- Ties together the tails of two rods in a handheld roller bender, stops its slider and takes the handle.
- Datum: centre of the block's front face.
- Rods: 15 mm h6, parallel, 15.5 mm above and below the datum. They enter from the front and end 10 mm behind it. Each has a 90° conical spot in its left side, 5 mm behind the datum, for an M5 × 8 cone-point set screw (pitch 0.8 mm).
- Handle: M8 × 1.25 stud on the centre line, from the rear.
- Slider: strikes the front face with up to 200 N.
- The user lifts or pushes with up to 100 N at the handle.
- The rods must not rattle, and must come out for service.
- Outdoors, in rain. 3,000 a year.

A plain plate does all of this, so the block is milled from 10 mm S235 flat bar and zinc plated against rain. The 10 mm thickness gives the rods a full-length seat and lets their tails end flush.

Both 15 mm bores are reamed H7 in one set-up, which keeps them parallel and 31 mm apart. With the zinc on, the fit lies between 0.016 mm tight and 0.013 mm loose: the rods tap in and still come out, and the set screws take up any play. Their front mouths are chamfered 0.3 mm to lead the rods in.

The width follows from the set screws. At 23 mm, 4 mm of wall stands beside each bore, enough for five turns of M5 thread. The height of 58 mm leaves 6 mm beyond each bore. Both screws enter from the left, at mid-thickness, to meet the spots.

The M8 handle thread runs right through the centre, with 4 mm of metal between it and each bore. Corners are rounded to 3 mm for the hand.

The part in build123d (millimetres):

```python
"""End block."""

from build123d import *

EDGE = 0.3  # broken edges
SET_SCREW = (5, 8, 2.5)  # five turns of it lie in the end block's wall
NARROW = (15, 32, 9)  # 6002-ZZ
WIDE = (12, 28, 8)  # 6001-ZZ
SHEET_GAP = 1
ROD_PITCH = (NARROW[1] + WIDE[1]) / 2 + SHEET_GAP
ROD_D = 15  # bar as sold, ground h6: the seat of bearing 6002; that of the 6001 is h7, as the inner rings stand still
BLOCK_BORE = ROD_D  # H7; the zinc closes it to a tap-in fit over the block's whole thickness
BLOCK_T, BLOCK_W, BLOCK_H, BLOCK_R = 10, 23, 58, 3
HANDLE_THREAD = 8  # M8 x 1.25 for the screw-on handle

with BuildPart() as block:
    with BuildSketch(Plane.YZ):
        RectangleRounded(BLOCK_W, BLOCK_H, BLOCK_R)
        with GridLocations(0, ROD_PITCH, 1, 2):
            Circle(BLOCK_BORE / 2, mode=Mode.SUBTRACT)
    extrude(amount=BLOCK_T)
    chamfer(block.faces().sort_by(Axis.X)[0].edges(), EDGE)
    with Locations(Plane.YZ.offset(BLOCK_T)):
        Hole(HANDLE_THREAD / 2)
    with Locations(Plane.XZ.offset(BLOCK_W / 2)):
        with Locations((BLOCK_T / 2, -ROD_PITCH / 2), (BLOCK_T / 2, ROD_PITCH / 2)):
            Hole(SET_SCREW[0] / 2, BLOCK_W / 2)

result = block.part
```
